We want a wooden wheel for a two-wheel toy robot of 100 g; both wheels sit on one axle. The look matters: bare wood, and a tread you can see.

Interfaces, from the wheel's centre:
- A plastic hub lies against the inner face. Its 6 mm boss passes through.
- Two tapping screws, 2.3 mm thread and 4 mm long, come through the hub's 1.5 mm flange at ±5.5 mm. They should use the wheel's full thickness without standing out.

Parts of the body reach 56 mm below the axle and must clear the floor. The wheel may not exceed 130 mm.

The motor gives 8.2 mN m at the axle from standstill. The robot must start from any position, even with the treads of both wheels in step. Each wheel also takes up to 15 N when a child leans on the robot.

40,000 a year, hard indoor floors, no tyre.

Treads are bumps that the robot must climb, so their number matters. With 40, centred 54 mm out, the arm is 54 x sin 4.5° = 4.2 mm, and 0.981 N x 4.2 mm = 4.2 mN m, half of what the motor gives. With 20 it would be 8.3, and the robot could stick.

Each tread is a 4 mm radius standing 0.75 mm proud of the rim, which makes the wheel 116 mm across. That leaves 2 mm under the parts that reach lowest.

The screws leave 4 - 1.5 = 2.5 mm for the wood, so the wheel is 2.5 mm plywood. A laser cuts treads, windows and holes in one go without tooling.

Four windows leave spokes 10 mm wide and a rim of about 9 mm. Their corners are rounded by 7 and 8 mm, so the spokes widen into hub and rim.

The centre hole is 6.3 mm for the boss. The pilot holes are 1.8 mm, so the screws cut their own thread.

CAD program (CadQuery, mm):

```python
"""Wheel."""

import cadquery as cq

PLY = 2.5
WHEEL_D = 116  # over the tread
RIM_D = 114.5
TREADS = 40
TREAD_R = 4
WINDOW_D = 96
SPOKES = 4
SPOKE_W = 10
WINDOW_HUB_R = 8
WINDOW_RIM_R = 7
BOSS_HOLE = 6.3
HUB_PCD = 11
PILOT = 1.8


def wheel_window():
    quadrant = (
        cq.Workplane("XY")
        .box(WINDOW_D, WINDOW_D, PLY, centered=False)
        .translate((SPOKE_W / 2, SPOKE_W / 2, 0))
    )
    return (
        cq.Workplane("XY")
        .circle(WINDOW_D / 2)
        .extrude(PLY)
        .intersect(quadrant)
        .edges("|Z")
        .edges(">X or >Y")
        .fillet(WINDOW_RIM_R)
        .edges("|Z")
        .edges(cq.selectors.NearestToPointSelector((0, 0, PLY / 2)))
        .fillet(WINDOW_HUB_R)
    )


window = wheel_window()
wheel = (
    cq.Workplane("XY")
    .circle(RIM_D / 2)
    .extrude(PLY)
    .polarArray(WHEEL_D / 2 - TREAD_R, 0, 360, TREADS)
    .circle(TREAD_R)
    .extrude(PLY)
)
for i in range(SPOKES):
    wheel = wheel.cut(window.rotate((0, 0, 0), (0, 0, 1), i * 360 / SPOKES))

result = (
    wheel.faces(">Z")
    .workplane(origin=(0, 0, 0))
    .hole(BOSS_HOLE)
    .polarArray(HUB_PCD / 2, 0, 360, 2)
    .hole(PILOT)
)
```
